The cabinet under a robot arm has a frame of 40 mm slotted profile. This is its lower lengthwise member, one on each side, and the same piece should fit both. Datum: the face of the front end bracket; lengths in mm.

- End brackets at 0 and 581, each with an M8 screw at half height that enters 15 deep.
- Uprights, 40 square, stand on top at 49 and 561; each has an M8 thread in its core.
- Cross members, 40 square, meet the inner side at 106 and 496, with the same threads.
- Panels hang from nuts that slide in 8 mm slots.
- A cover lies 2 below, so nothing may project downward.
- Each end carries up to 650 N.
- 600 a year.

Standard slotted profile in 6063-T6 brings the slots for the panel nuts with it, so the rail only needs sawing to 581 mm, drilling and tapping.

Uprights and cross members are held by screws through the rail into their cores. For each screw the slot's lips are opened to 13.5 mm, so the head drops in and sits on the rail's core, 11 mm below the surface. Nothing projects below. An M8 × 45 screw then has 16 mm left in the next member. The side openings are cut on both faces, so one rail fits left and right. The ends are tapped M8, 20 mm deep.

The highest bending is at the front upright: 650 N × 49 mm = 32 N m. Even the 18 mm core alone, less its 8.5 mm hole, would see 62 MPa, so the whole profile has plenty in hand.

The model, in CadQuery:

```python
"""Sill rail. x runs to the rear along the middle of the section, z up; the brief's datum, the front end, is at x = -296."""

import cadquery as cq

RAIL, SLOT, SLOT_LIP, RAIL_CORE, RAIL_BORE = 40, 8.2, 4.5, 18, 6.8  # 40 x 40 profile, slot 8
UPRIGHT_X = (-247, 265)
SILL_FROM = -296
CAB_REAR = UPRIGHT_X[1] + RAIL / 2
LOWER_CROSS = (-190, 200)

h, core, s = RAIL / 2, RAIL_CORE / 2, SLOT / 2
length = CAB_REAR - SILL_FROM
front = cq.Workplane("YZ", origin=(SILL_FROM, 0, 0))
rear = cq.Workplane("YZ", origin=(CAB_REAR, 0, 0))

# The profile's outline, and the four hollows in its corners
side = [(h, -s), (h - SLOT_LIP, -s), (h - SLOT_LIP, -10), (12.5, -10), (core, -6.7), (core, 6.7), (12.5, 10), (h - SLOT_LIP, 10), (h - SLOT_LIP, s), (h, s)]
slot = front.polyline(side).close().extrude(length)
hollow = (
    front.moveTo(12.5, 12.5)
    .lineTo(17.5, 12.5)
    .lineTo(17.5, 15.5)
    .tangentArcPoint((15.5, 17.5), relative=False)
    .lineTo(12.5, 17.5)
    .close()
    .extrude(length)
)

rail = front.rect(RAIL, RAIL).extrude(length).edges("|X").fillet(4)
for a in range(0, 360, 90):
    rail = rail.cut(slot.rotate((0, 0, 0), (1, 0, 0), a))
    rail = rail.cut(hollow.rotate((0, 0, 0), (1, 0, 0), a))
rail = rail.cut(front.circle(RAIL_BORE / 2).extrude(length))

# Screws and their heads
posts = cq.Workplane("XY", origin=(0, 0, -h)).pushPoints([(x, 0) for x in UPRIGHT_X])
crosses = [(x, 0) for x in LOWER_CROSS]
right = cq.Workplane("XZ", origin=(0, -h, 0)).pushPoints(crosses)
left = cq.Workplane("XZ", origin=(0, h, 0)).pushPoints(crosses)
screw_d, screw_depth = 8.5, RAIL - 8
head_d, head_depth = 13.5, SLOT_LIP + 1
rail = (
    rail.cut(posts.circle(screw_d / 2).extrude(screw_depth))
    .cut(right.circle(screw_d / 2).extrude(-screw_depth))
    .cut(posts.circle(head_d / 2).extrude(head_depth))
    .cut(right.circle(head_d / 2).extrude(-head_depth))
    .cut(left.circle(head_d / 2).extrude(head_depth))
)

# Tapped ends of the core
rail = rail.cut(front.circle(8 / 2).extrude(20)).cut(rear.circle(8 / 2).extrude(-20))

result = rail
```
